A skateboard truck steers by squeezing two rubber bushings, which sit on this pin.

Measured down the pin from the seat under its head:
- 0 to 15.7 mm: aluminium boss with a 9.6 mm hole, opened to 10.6 mm at the top. The pin must never turn or work loose in it.
- Above the seat: a pocket 14.8 mm wide between two flats. The deck crosses the pin's axis 10.8 mm up, at 15° from square.
- Below the boss: washers and bushings with bores of 9.7 mm or more.
- From 40.6 mm: a 3/8-24 locknut, 6.8 mm high. The rider moves it up to two turns tighter.
- Nothing beyond 51 mm, because the truck slides on kerbs.

Bending reaches 23 Nm at the boss's lower face in landings, and 20 Nm at the nut in hard turns. Every gram counts. It works in rain; 50,000 are needed a year.

The nut fixes the shank at 9.52 mm. Bending at the thread root decides the steel: 20 Nm over about 51 mm³ is 390 MPa, so I choose 23MnB4, cold headed, hardened to grade 8 strength and zinc plated.

A 4 mm bore right through saves 5 g. It still leaves 2.1 mm of wall under the thread. At the boss's face the hollow shank sees 23 Nm over 82 mm³, or 280 MPa.

A 14.5 mm band under the head, 9.7 mm across, takes rolled splines whose crests bite into the boss. The head is a 14.3 mm hexagon, 4.5 mm tall, with 0.25 mm beside each flat in the pocket, so it backs up the splines. A 0.5 mm radius eases the corner under the head.

At 49 mm below the seat, the tip passes the nut by 1.6 mm. That is 1.5 threads, which the rider can use to loosen it.

The part in FreeCAD (millimetres):

```python
"""Kingpin."""

import math

import FreeCAD as App
import Part
from FreeCAD import Vector

TIP_CHAMFER = 0.7
PIN_D = 9.52
PIN_L = 49
PIN_BORE = 4
HEAD_FLATS, HEAD_R, HEAD_H, HEAD_CHAMFER, HEAD_ROOT = 14.3, 8.5, 4.5, 1, 0.5  # 9/16 inch hexagon, trimmed from a round head
FACE_D, FACE_H = 13.2, 0.5  # bearing face under the head
SPLINE_D, SPLINE_L, SPLINE_CONE = 9.7, 14.5, 0.5  # the splines are drawn plain, at the diameter that they are rolled on

r = PIN_D / 2
corner_r = HEAD_FLATS / 2 / math.cos(math.pi / 6)
corners = [
    Vector(corner_r * math.cos(i * math.pi / 3), corner_r * math.sin(i * math.pi / 3), -PIN_L)
    for i in range(6)
]
hexagon = Part.Face(Part.makePolygon(corners + corners[:1])).extrude(Vector(0, 0, 2 * PIN_L))

root_start = Vector(SPLINE_D / 2, 0, -HEAD_ROOT)
root_mid = Vector(
    SPLINE_D / 2 + HEAD_ROOT * (1 - math.sqrt(0.5)), 0, -HEAD_ROOT * (1 - math.sqrt(0.5))
)
root_end = Vector(SPLINE_D / 2 + HEAD_ROOT, 0, 0)
shank = Part.makePolygon([
    Vector(PIN_BORE / 2, 0, -PIN_L),
    Vector(r - TIP_CHAMFER, 0, -PIN_L),
    Vector(r, 0, TIP_CHAMFER - PIN_L),
    Vector(r, 0, -SPLINE_L - SPLINE_CONE),
    Vector(SPLINE_D / 2, 0, -SPLINE_L),
    root_start,
])
root = Part.Arc(root_start, root_mid, root_end).toShape()
head = Part.makePolygon([
    root_end,
    Vector(FACE_D / 2, 0, 0),
    Vector(FACE_D / 2, 0, FACE_H),
    Vector(HEAD_R, 0, FACE_H),
    Vector(HEAD_R, 0, HEAD_H - HEAD_CHAMFER),
    Vector(FACE_D / 2, 0, HEAD_H),
    Vector(PIN_BORE / 2, 0, HEAD_H),
    Vector(PIN_BORE / 2, 0, -PIN_L),
])
profile = Part.Face(Part.Wire(shank.Edges + [root] + head.Edges))
pin = profile.revolve(Vector(0, 0, 0), Vector(0, 0, 1), 360).common(hexagon)

result = pin
Part.show(result)
```
